To balance a robot's forearm, this ballast hangs on the right flank of a swinging crank and must give at least 700 Nm about the crank's axis when the crank is level. From that axis (x forward, z up, in mm), it sits on a flank with M20 threads 40 deep at (−725, −38) and (−546, −42), where two screw heads may stand out by up to 9 at (−715, 140) and (−625, 40). It may fill x = −950 to −390 and z = −150 to 260, and stand out by 165, but a spring can swings past ahead of the line from (−390, 0) to (−640, 260); 500 are made a year, in a foundry that pours no iron over 60 mm thick.

The moment has to come from a thick lump in a small space, and iron of that thickness is ruled out. The weight is therefore solid cast steel, from a split pattern with 1° of draft and no core.

It stands out 144 mm. Its upper front edge slopes along the spring can's path. At the flank it reaches back to x = −918, 90 mm further than at its outer face, which puts mass where the lever is longest. About 121 kg at 0.68 m gives some 810 Nm.

Two M20 screws hold it, with heads sunk 34 mm. 110 mm of steel under each head makes for a long, springy screw that keeps its tension as the crank swings. Between the front screw's counterbore and the sloping edge of the raised outer face stands a wall of 6.2 to 6.5 mm, 20 mm high. With the edge 5.7 mm further back there, only 0.5 to 0.9 mm would be left, which would tear out and leave a sharp edge. The edge's upper end stays 30 mm from the centres of the lifting eyes, whose rings are 54 mm wide and need that room to turn.

The seat is milled, with two Ø40 reliefs 16 mm deep over the screw heads. Two M12 threads in the outer face take lifting eyes, and hold the casting down for milling.

CAD program (build123d, mm):

```python
"""Right weight. The origin is on the crank's axis, in the plane of the seat: x forward, y up (the brief's z), z out from the flank."""

import math
from collections import namedtuple
from functools import cache
from build123d import *

PITCH = {3: 0.5, 4: 0.7, 6: 1, 8: 1.25, 10: 1.5, 12: 1.75, 16: 2, 20: 2.5}
DRILL_POINT = 118
LEAD_IN = 0.8
DRAFT = 1  # of cast walls, from the parting
SUB = Mode.SUBTRACT
Holes = namedtuple("Holes", "kind side level spots d depth")


def sin(degrees):
    return math.sin(math.radians(degrees))


def cos(degrees):
    return math.cos(math.radians(degrees))


def lean(depth):
    """How far a cast wall has drawn in at this distance from the parting."""
    return abs(depth) * sin(DRAFT) / cos(DRAFT)


def way(side):
    return Vector([(axis == side[-1]) * (-1 if side[0] == "-" else 1) for axis in "XYZ"])


def point(side, level, spot):
    """A spot on a plane square to an axis is (y, z), (x, z) or (x, y)."""
    u, v = spot
    return Vector({"X": (level, u, v), "Y": (u, level, v), "Z": (u, v, level)}[side[-1]])


def facing(side, level, spot=(0, 0)):
    """A place whose z points toward side."""
    return Location(Plane(point(side, level, spot), way("-Y" if side[-1] == "X" else "+X"), way(side)))


def plane(axis, level):
    return {"X": Plane.YZ.offset(level), "Y": Plane.XZ.offset(-level), "Z": Plane.XY.offset(level)}[axis]


def corners(points):
    """Each corner (u, v, size) as its one to three points: a size over 0 is a radius, one under 0 a chamfer."""
    out = []
    for k, p in enumerate(points):
        here, size = Vector(p[:2]), p[2] if len(p) > 2 else 0
        back, on = ((Vector(q[:2]) - here).normalized() for q in (points[k - 1], points[(k + 1) % len(points)]))
        half = math.radians(back.get_angle(on)) / 2
        if size > 0:
            leg = size / math.tan(half)
            out.append([here + back * leg, here + (back + on).normalized() * (size / math.sin(half) - size), here + on * leg])
        else:
            out.append([here - back * size, here - on * size] if size else [here])
    return out


def chain(stops):
    """A sketch through stops of one point, two (a line) or three (an arc), joined by lines."""
    edges = []
    for stop, following in zip(stops, stops[1:] + stops[:1]):
        if len(stop) > 1:
            edges.append((Edge.make_line, Edge.make_three_point_arc)[len(stop) - 2](*stop))
        if (stop[-1] - following[0]).length > 1e-6:
            edges.append(Edge.make_line(stop[-1], following[0]))
    with BuildSketch() as sketch:
        add(Face(Wire(edges)))
    return sketch.sketch


def outline(points):
    return chain(corners(points))


def belt(wheels):
    """The outline drawn taut, anticlockwise, round circles (u, v, radius); a radius under 0 is a hollow, 0 a corner."""
    normals = [math.degrees(math.atan2(b[1] - a[1], b[0] - a[0]) - math.acos((a[2] - b[2]) / math.dist(a[:2], b[:2])))
               for a, b in zip(wheels, wheels[1:] + wheels[:1])]
    stops = []
    for k, (u, v, r) in enumerate(wheels):
        turn = (normals[k] - normals[k - 1]) % 360 - 360 * (r < 0)
        stops.append([Vector(u + r * cos(a), v + r * sin(a)) for a in (normals[k - 1] + turn * f for f in ((0, 0.5, 1) if r else (0,)))])
    return chain(stops)


def box_points(u0, u1, v0, v1, radius=0):
    return [(u0, v0, radius), (u1, v0, radius), (u1, v1, radius), (u0, v1, radius)]


def rect(u0, u1, v0, v1, radius=0):
    return outline(box_points(u0, u1, v0, v1, radius))


def drafted(sketch, length):
    with BuildPart() as feature:
        extrude(sketch, abs(length), dir=(0, 0, 1), taper=DRAFT)
        if feature.part.center().Z * length < 0:
            mirror(about=Plane.XY, mode=Mode.REPLACE)
    return feature.part


def prism(axis, start, end, sketch, mode=Mode.ADD, edge=0, ends=(0, -1), wide=None):
    """Extrudes the sketch along the axis, and rounds the edges of its ends. A cast wall has the sketch's size at the level "wide", and draft from there."""
    with BuildPart() as feature:
        if wide is None:
            extrude(plane(axis, min(start, end)) * sketch, abs(end - start), dir=way(axis))
        else:
            for level in (start, end):
                if level != wide:
                    add(plane(axis, wide) * drafted(sketch, (level - wide) * plane(axis, 0).z_dir.dot(way(axis))))
        if edge:
            rims = feature.edges().group_by(Axis((0, 0, 0), way(axis) * (end - start)))
            fillet([e for k in ends for e in rims[k]], edge)
    add(feature.part, mode=mode)


def grown(points, by):
    """An anticlockwise outline of corners (u, v, radius), moved outward."""
    out = []
    for before, p, after in zip(points[-1:] + points[:-1], points, points[1:] + points[:1]):
        a, b = ((Vector(q[:2]) - Vector(o[:2])).normalized().rotate(Axis.Z, -90) for o, q in ((before, p), (p, after)))
        shift = (a + b) * (by / (1 + a.dot(b)))
        out.append((p[0] + shift.X, p[1] + shift.Y, p[2] + math.copysign(1, a.cross(b).Z) * by))
    return out


def revolved(profile):
    """A solid about z from corners (radius, height, size)."""
    with BuildPart() as feature:
        revolve(Plane.XZ * outline(profile), Axis.Z)
    return feature.part


def turned(profile, side="+Z", spots=((0, 0),), mode=Mode.ADD, level=0):
    body = revolved(profile)
    with Locations(*(facing(side, level, s) for s in spots)):
        add(body, mode=mode)


def blend(axis, sections, mode=Mode.ADD, ruled=True):
    with BuildPart() as feature:
        loft([plane(axis, level) * outline(points) for level, points in sections], ruled=ruled)
    add(feature.part, mode=mode)


def tube(bore, outside, start, end, chamfer=0):
    return [(bore / 2, start, -chamfer * bool(bore)), (outside / 2, start, -chamfer), (outside / 2, end, -chamfer), (bore / 2, end, -chamfer * bool(bore))]


def tap_drill(d):
    return {8: 6.8, 12: 10.2}.get(d, d - PITCH[d])


def hole_profile(kind, d, depth):
    if kind == "groove":
        return tube(*d, -depth, 1)
    if kind == "rim":
        return [(d[0] / 2, 1), *hole_profile("seat", d[1], depth)[1:-1], (d[0] / 2, -depth)]
    if kind == "clip":
        return tube(0, d, -depth, 0)
    r = d / 2
    if kind in ("tap", "dowel", "blind"):
        core, floor = (tap_drill(d) / 2, depth + 3 * PITCH[d]) if kind == "tap" else (r, depth)
        pilot = [(core, -depth), (core, -floor)] * (kind == "tap")
        return [(0, 1), (r, 1), (r, -depth), *pilot, (0, -floor - core / math.tan(math.radians(DRILL_POINT / 2)))]
    if kind == "mouth":
        return [(0, 1), (r + depth + 1, 1), (r - 1, -depth - 1), (0, -depth - 1)]
    if kind == "seat":
        return [(0, 1), (r + LEAD_IN, 1), (r + LEAD_IN, 0), (r, -LEAD_IN), (r, -depth), (0, -depth)]
    return tube(0, d, -depth - (kind in ("drill", "ream", "tap through")), 1)


def drill(*groups):
    for h in groups:
        turned(hole_profile(h.kind, h.d, h.depth), h.side, h.spots, SUB, h.level)


WEIGHT_SPOTS = [(-725, -38), (-546, -42)]
WEIGHT_OUTLINE = [(-800, 236, 25), (-828, -46, 30), (-715, -120, 30), (-580, -120, 30), (-415, -50, 15), (-415, -5, 15), (-665, 237, 15)]
WEIGHT_RAISED = [(-800, 236, 15), (-828, -46, 30), (-715, -120, 30), (-580, -120, 30), (-470, -73, 15), (-652, 115, 15), (-742, 115, 12), (-742, 180, 15)]  # the front edge leaves a wall of 6 beside the front screw's head, and room for the lifting eyes to turn
WEIGHT_POCKET, WEIGHT_POCKET_DEPTH = (-745, -655, 115, 168, 8), 20
WEIGHT_SPLAY = 90
WEIGHT_FOOT = [(x - WEIGHT_SPLAY, *rest) for x, *rest in WEIGHT_OUTLINE[:3]] + WEIGHT_OUTLINE[3:]
FILLER_SPOTS = [(-715, 140), (-625, 40)]
WEIGHT_STEP = 124
WEIGHT_T = 144
WEIGHT_PARTING = 8
WEIGHT_EYES = [(-625, 118), (-595, 88)]  # for lifting
WEIGHT_RELIEF = (40, 16)  # diameter and depth, over each screw head at FILLER_SPOTS, which stands out of the flank by up to 9


def weight_holes(hand):
    spots, eyes, heads = ([(hand * x, z) for x, z in group] for group in (WEIGHT_SPOTS, WEIGHT_EYES, FILLER_SPOTS))
    return [Holes("spot", "+Z", WEIGHT_T, spots, 36, 34), Holes("drill", "+Z", WEIGHT_T, spots, 22, WEIGHT_T),
            Holes("tap", "+Z", WEIGHT_STEP, eyes, 12, 20), Holes("drill", "+Z", WEIGHT_STEP, eyes, tap_drill(12), WEIGHT_STEP), Holes("spot", "-Z", 0, heads, *WEIGHT_RELIEF)]


@cache
def weight_casting(hand):
    with BuildPart() as part:
        blend("Z", [(0, grown(WEIGHT_FOOT, -lean(WEIGHT_PARTING))), (WEIGHT_PARTING, WEIGHT_FOOT), (WEIGHT_STEP, grown(WEIGHT_OUTLINE, -lean(WEIGHT_STEP - WEIGHT_PARTING)))])
        fillet(part.edges().group_by(Axis.Z)[-1], 6)
        prism("Z", WEIGHT_STEP, WEIGHT_T, outline(grown(WEIGHT_RAISED, -8.5)), wide=WEIGHT_STEP)
        prism("Z", WEIGHT_STEP - WEIGHT_POCKET_DEPTH, WEIGHT_STEP, rect(*WEIGHT_POCKET), SUB, wide=WEIGHT_STEP)
        prism("Z", 0, WEIGHT_PARTING, belt([(*eye, 16) for eye in WEIGHT_EYES]), SUB, wide=0)
        if hand < 0:
            mirror(about=Plane.YZ, mode=Mode.REPLACE)
    return part.part


hand = 1

with BuildPart() as part:
    add(weight_casting(hand))
    drill(*weight_holes(hand))

result = part.part
```
